- Closes the top of a linear stage while a table runs above it, carried by a saddle that reaches round its edges.
- Datum: mid travel, middle plane, and the plane of its two end supports. Sizes in mm.
- Supports: M2.5 threads at x = -302.5 and 305, y = ±18.5, tied by a steel rail. Under the cover both are flat to 24.5 out; beyond that they leave 6.9 or more, save in the root of the step at the motor end, which is rounded to R3.
- Below, the saddle's four acetal pads, 12 out, come within 0.7, and its metal within 1.0. Only from 24.5 to 30.5 out does it leave 6.9; beyond that, 3.5.
- Above, the table passes at 4.0. The saddle's uprights stand 45 out.
- Side covers, 43.5 out, end 7.7 below; the gap over them may be 6 at most.
- The motor's cover starts at x = -306.1.
- A hand may lean on it with 50 N. Storage 0 to 50 °C.
- 150 a year.

With supports 607 apart and 0.7 of air below, sag decides the section. A 2 mm plate with edge lips alone would sag 0.58 with free ends. Two ribs, 4 wide and 5.7 deep, run in the saddle's two free channels and bring that to 0.22. A 50 N hand at mid span gives 7,600 x 5.7/810 = 53 MPa, well within 6063-T6. It also bends the cover by 50 x 607.5³/(48 x 69,000 x 810) = 4.2, far more than the air below, so near the saddle the cover comes down on the acetal pads and rubs there until the hand is lifted.

This section is constant, so it is extruded, then sawn, trimmed and anodised. It is 87 wide, 1.5 inside the saddle's uprights. The lips hang 2.5 and close the side gap to 5.2.

Aluminium outgrows the steel rail by 0.007 a kelvin. The screws at the motor end therefore sit in round countersinks, and the far two in slots with 0.3 of slide each way; 30 K needs 0.21. The far corners are rounded to R10.

CAD program (CadQuery, mm):

```python
"""Top cover. z = 0 is the stage's underside, 43.7 below the plane of the end supports."""

import cadquery as cq

SIDES = (-1, 1)
M25_CLEAR = 2.9
EDGE, LEAD_IN, SEAM = 0.6, 0.4, 0.1  # chamfer on outer edges, chamfer at seats, half the gap between covers
SINK_D = 5
SLIDE = 0.6  # the long covers' far screws stand in slots, as aluminium outgrows the steel rail by 0.007 a kelvin
BODY_Y = 43.5
SLOT_TOP = 41.2
COVER_TOP = 45.7
FAR_X = 311
FAR_R = 10
COVER_X, COVER_T, COVER_LIP_Y = -306, 2, 35
COVER_SEAT = COVER_TOP - COVER_T
RIB_Y, RIB_W, RIB_Z = 27.5, 4, 38
COVER_BOLTS_REAR, COVER_BOLTS_FAR = ([(x, s * 18.5) for s in SIDES] for x in (-302.5, 305))

COVER_L = FAR_X - (COVER_X + SEAM)
COVER_MID = (FAR_X + COVER_X + SEAM) / 2


def level(z, x=0):
    """A horizontal workplane at height z, with its origin at x."""
    return cq.Workplane("XY", origin=(x, 0, z))


# plate with rounded far corners; the rear edge stays sharp at the seam
cover = (
    level(SLOT_TOP, COVER_MID)
    .rect(COVER_L, 2 * BODY_Y)
    .extrude(COVER_TOP - SLOT_TOP)
    .edges("|Z and >X")
    .fillet(FAR_R)
    .faces(">Z")
    .edges("not <X")
    .chamfer(EDGE)
)

# recess between the lips
cover = cover.cut(
    level(SLOT_TOP, COVER_MID).rect(COVER_L, 2 * COVER_LIP_Y).extrude(COVER_SEAT - SLOT_TOP)
)

# ribs
cover = cover.union(
    level(RIB_Z, COVER_MID)
    .pushPoints([(0, side * RIB_Y) for side in SIDES])
    .rect(COVER_L, RIB_W)
    .extrude(COVER_SEAT - RIB_Z)
)

# countersunk holes at the rear, countersunk slots at the far end, in which the cover slides under its screws
cover = (
    cover.copyWorkplane(level(COVER_TOP))
    .pushPoints(COVER_BOLTS_REAR)
    .cskHole(M25_CLEAR, SINK_D, 90)
    .pushPoints(COVER_BOLTS_FAR)
    .slot2D(SLIDE + SINK_D, SINK_D)
    .cutBlind(-(SINK_D - M25_CLEAR + LEAD_IN) / 2, taper=45)
    .pushPoints(COVER_BOLTS_FAR)
    .slot2D(SLIDE + M25_CLEAR, M25_CLEAR)
    .cutBlind(-COVER_T)
)

result = cover
```
